- The upright shaft on which a robot arm turns through 270°, driven by a hydraulic rack. Ten a year.
- Datum: the shaft's axis at rack height, z up.
- Rack: module 4, 20°, pitch line 34 mm from the axis; tooth force up to 26 kN, so 0.88 kN m.
- Housing: an 80 mm bore between two taper roller bearings, 50 × 90 × 21.75 mm, whose outer rings seat at z = ±26 and open away from each other. Preload is set from below.
- A sleeve of 50 mm bore fills z = 48 to 66.
- The arm's hub, of high-strength aluminium with a 50 mm bore, fills z = 66 to 126. It must lift off.
- The arm bends the shaft with up to 2 kN m at the upper bearing.
- An end plate must be screwed to each end of the shaft. The upper one presses on the hub and stays 1 mm clear of the shaft; the lower one presses on the lower inner ring, with a shim pack of about 1 mm between it and the shaft.

Teeth and shaft are one piece, since a separate gear on a 50 mm shaft would leave too little steel under a 58 mm root circle. The pitch line fixes 17 teeth. Made 36 mm wide, one tooth taking all 26 kN sees about 600 MPa at its root, so I choose 42CrMo4: turned, hobbed, hardened and ground.

At the upper bearing, 2 kN m on a 50 mm section gives 163 MPa. Both bearing seats are a light press fit. Above them the shaft is 0.05 mm under size so that sleeve and hub slide on.

The 56 mm collar supports the upper inner ring but stops 1 mm short of the lower one. The lower ring can therefore move up as its end plate sets the preload.

Two 14 mm keyways lie on opposite sides. Each key passes 17.7 kN and presses the aluminium hub at about 120 MPa; a single key would double that. Three M8 threads in each end hold the plates.

The model, in CadQuery:

```python
"""Azimuth pinion."""

import math
import cadquery as cq

PLAY = 0.05  # running fit, off the shaft
TIGHT = 0.02
AZ_BASE_Z = 421
AZ_BASE_T = 30
AZ_H = 96
AZ_Z = AZ_BASE_Z + AZ_BASE_T + AZ_H / 2  # the rack's axis
AZ_MODULE, AZ_TEETH, AZ_FACE, AZ_BACKLASH = 4, 17, 36, 0.16
CUP_Z = 26  # seats of the taper roller bearings
FOOT_Z, FOOT_H = 565, 60


def polar(r, angle):
    return r * math.cos(math.radians(angle)), r * math.sin(math.radians(angle))


def gear(module, teeth, backlash, z0, z1):
    """A 20 degree involute spur gear as the hob leaves it, with a tooth on +x."""
    r, angle = module * teeth / 2, math.radians(20)
    base, root, tip = r * math.cos(angle), r - 1.25 * module, r + module
    involute = lambda a: math.tan(a) - a
    half = lambda q: math.degrees((math.pi * module / 2 - backlash) / (2 * r) + involute(angle) - involute(math.acos(min(base / q, 1))))
    flank = [base + (tip - base) * (k / 5) ** 1.5 for k in range(6)]
    blend = 0.5 * module
    step, foot = 360 / teeth, math.degrees(0.72 * blend / root)
    low = half(base)
    profile = cq.Workplane("XY", origin=(0, 0, z0)).moveTo(*polar(root, -low - foot))
    for k in range(teeth):
        p = lambda q, a: polar(q, k * step + a)
        profile = (
            profile
            .threePointArc(p(root + 0.33 * blend, -low - 0.33 * foot), p(root + blend, -low))
            .lineTo(*p(base, -low))
            .spline([p(q, -half(q)) for q in flank[1:]], includeCurrent=True)
            .threePointArc(p(tip, 0), p(tip, half(tip)))
            .spline([p(q, half(q)) for q in flank[-2::-1]], includeCurrent=True)
            .lineTo(*p(root + blend, low))
            .threePointArc(p(root + 0.33 * blend, low + 0.33 * foot), p(root, low + foot))
            .threePointArc(p(root, step / 2), p(root, step - low - foot))
        )
    return profile.close().extrude(z1 - z0)


TAPER_BORE = 50  # bore
TAPER_T = 21.75  # width in all, back to back
TAPER_B = 20  # width of the inner ring
SHAFT_TOP, SHAFT_BOTTOM = FOOT_Z + FOOT_H - 1 - AZ_Z, 1 - CUP_Z - TAPER_T
RETAINER_T = 10
THREAD_D, THREAD_PITCH, THREAD_DRILL = 8, 1.25, 6.8
THREAD_DEPTH = 25 - (RETAINER_T + 1) + 2 * THREAD_PITCH
FOOT_KEY_Z, FOOT_KEY_L = FOOT_Z + 1 - AZ_Z, 56  # two keys, on opposite sides
KEY_W, KEY_DEPTH = 14, 5.5

seat, tight, free = CUP_Z + TAPER_T - TAPER_B, (TAPER_BORE + TIGHT) / 2, (TAPER_BORE - PLAY) / 2
shaft = (
    cq.Workplane("XZ")
    .polyline([
        (0, SHAFT_BOTTOM), (tight - 1, SHAFT_BOTTOM), (tight, SHAFT_BOTTOM + 1),
        (tight, -seat + 1), (28, -seat + 1), (28, seat), (tight, seat),
        (tight, CUP_Z + TAPER_T - 1), (free, CUP_Z + TAPER_T - 1),
        (free, SHAFT_TOP - 1), (free - 1, SHAFT_TOP), (0, SHAFT_TOP),
    ])
    .close()
    .revolve(360, (0, 0, 0), (0, 1, 0))
    .union(gear(AZ_MODULE, AZ_TEETH, AZ_BACKLASH, -AZ_FACE / 2, AZ_FACE / 2))
)

r = TAPER_BORE / 2
for x in (-r - 1, r - KEY_DEPTH):
    keyway = (
        cq.Workplane("YZ", origin=(x, 0, FOOT_KEY_Z + FOOT_KEY_L / 2))
        .slot2D(FOOT_KEY_L, KEY_W, 90)
        .extrude(KEY_DEPTH + 1)
    )
    shaft = shaft.cut(keyway)

# A blind tapped hole, drilled two pitches deeper.
for z, way in ((SHAFT_TOP, 1), (SHAFT_BOTTOM, -1)):
    end = cq.Workplane(cq.Plane((0, 0, z), (1, 0, 0), (0, 0, way)))
    shaft = (
        shaft.copyWorkplane(end)
        .polarArray(15, 90, 360, 3)
        .cboreHole(THREAD_DRILL, THREAD_D, THREAD_DEPTH, THREAD_DEPTH + 2 * THREAD_PITCH)
    )

result = shaft
```
